Two gears in a small servo spin on fixed steel pins, held firmly at their lower ends. This part backs a pin's upper end in the moulded nylon cover and limits the gear's rise. Heights are from the thrust plane, upward.

- Pin: hardened, 1.5 mm across, ending at 1.2 mm.
- The gear's hardened upper end turns against the thrust plane.
- Cover: a boss 5.2 mm across whose face lies at 0.1 mm. A seat up to 1.7 mm deep from the thrust plane may be moulded to suit.
- The cover is lowered blind over both pins; pin and seat can be some hundredths of a millimetre out of line.
- Side load up to 60 N at stall; greased; -20 to +60 °C.
- Two in each servo, 40,000 a year.

Bare nylon would take the pin's 60 N on about 1.5 x 0.8 mm, or 50 MPa, and creep. A turned brass ring spreads it over 3.5 mm of width, some 18 MPa, and gives the steel gear a face to run on.

The ring is 3.54 mm across for a 3.5 mm seat, so it presses in, and the boss keeps 0.85 mm of wall. At 1.5 mm long it stands 0.1 mm proud, and the gear never rubs on nylon.

The bore is 1.55 mm, not a close fit. The pin is already placed at its lower end, and a tight upper seat would bend it when the mouldings don't line up. With 0.05 mm of play, or 0.025 mm a side, the ring only backs the pin under load. Where pin and seat are further out of line than that, it bends the pin by no more than the rest. A 0.3 mm bevel at the bore catches the pin as the cover comes down. Both ends are alike, so the ring can't go in the wrong way up.

CAD program (CadQuery, mm):

```python
"""Small bush."""

import cadquery as cq

LEAD_IN = 0.3
BUSH_D = 3.5
BUSH_PRESS = 0.04
BUSH_BEVEL = 0.15
SMALL_BUSH_L = 1.5
SMALL_BUSH_BORE = 1.55  # room for the mouldings' scatter: the pins are placed at their lower ends, and these bushes back them under load
bore = SMALL_BUSH_BORE
length = SMALL_BUSH_L

# The knurl that bites into the nylon is drawn smooth
r = (BUSH_D + BUSH_PRESS) / 2
result = (
    cq.Workplane("XY")
    .circle(r)
    .circle(bore / 2)
    .extrude(length)
    .edges("%CIRCLE")
    .edges(cq.selectors.RadiusNthSelector(-1))
    .chamfer(BUSH_BEVEL)
    .edges("%CIRCLE")
    .edges(cq.selectors.RadiusNthSelector(0))
    .chamfer(LEAD_IN)
)
```
